A 12 mm thick aluminium wall, 116 mm high and 203 long, stands on a plate and carries a slide and a sensor on its front. It must not lean, so it needs bracing from behind at two places.

- Corner between wall and plate is the datum. The plate reaches 30 mm out from the wall.
- M4 screws come through the wall at 52 and 82 mm height, with 8.5 mm of thread showing.
- One M4 screw comes up through the plate 20 mm from the wall, also showing 8.5 mm.
- About 2.5 kg hangs 60 mm before the wall, doubled when the unit is carried: 3 N m over both braces.
- Wiring loops pass behind the wall's upper half; keep that part shallow.
- Dry clean air. Two per unit, 600 a year.

Leaning is a matter of stiffness at the foot, so I use the full 30 mm that the plate offers. An 8 mm thick rib has 8 x 30³ / 12 = 18,000 mm⁴ there; the wall alone has 29,000 over its whole length.

The load is small. Each rib takes 1.5 N m, and with the wall tipping over its front edge, 32 mm from the toe screw, that screw pulls about 47 N.

From a 14 mm high toe the back slopes in to 12 mm depth at 96 mm height, which leaves the wires their room and still gives the upper screw 14 mm of metal above its axis. All three M4 threads are 10 mm deep.

I mill it from 15 mm 6061 plate. Both seats are cut in one clamping, because their square corner is what sets the wall upright. Tumbling and anodising follow.

CAD program (CadQuery, mm):

```python
"""Wall rib. Braces the wall against the stage base. Origin in the corner between the two."""

import cadquery as cq

PITCH = {2: 0.4, 2.5: 0.45, 3: 0.5, 4: 0.7, 5: 0.8}
BASE_T = 10
STAGE_T = 8
STAGE_Z = BASE_T + STAGE_T
WALL_T = 12
RIB_T = 8
RIB_FOOT = 30
RIB_H = 96
RIB_TOE, RIB_TOE_H, RIB_SCREW_Z = 20, 14, (70, 100)


def tap(d, depth):
    """Blind tapped holes: the core hole runs three pitches past the thread."""
    core = d - PITCH[d]
    core_depth = depth + 3 * PITCH[d]
    return (
        cq.Workplane("XZ")
        .polyline([
            (0, 0),
            (d / 2, 0),
            (d / 2, depth),
            (core / 2, depth),
            (core / 2, core_depth),
            (0, core_depth + 0.3 * core),
        ])
        .close()
        .revolve(360, (0, 0, 0), (0, 1, 0))
    )


rib = (
    cq.Workplane("XZ")
    .polyline([(0, 0), (RIB_FOOT, 0), (RIB_FOOT, RIB_TOE_H), (WALL_T, RIB_H), (0, RIB_H)])
    .close()
    .extrude(RIB_T / 2, both=True)
)

rib = rib.cut(tap(4, 10).translate((RIB_TOE, 0, 0)))

wall_tap = tap(4, 10).rotate((0, 0, 0), (0, 1, 0), 90)
for z in RIB_SCREW_Z:
    rib = rib.cut(wall_tap.translate((0, 0, z - STAGE_Z)))

result = rib
```
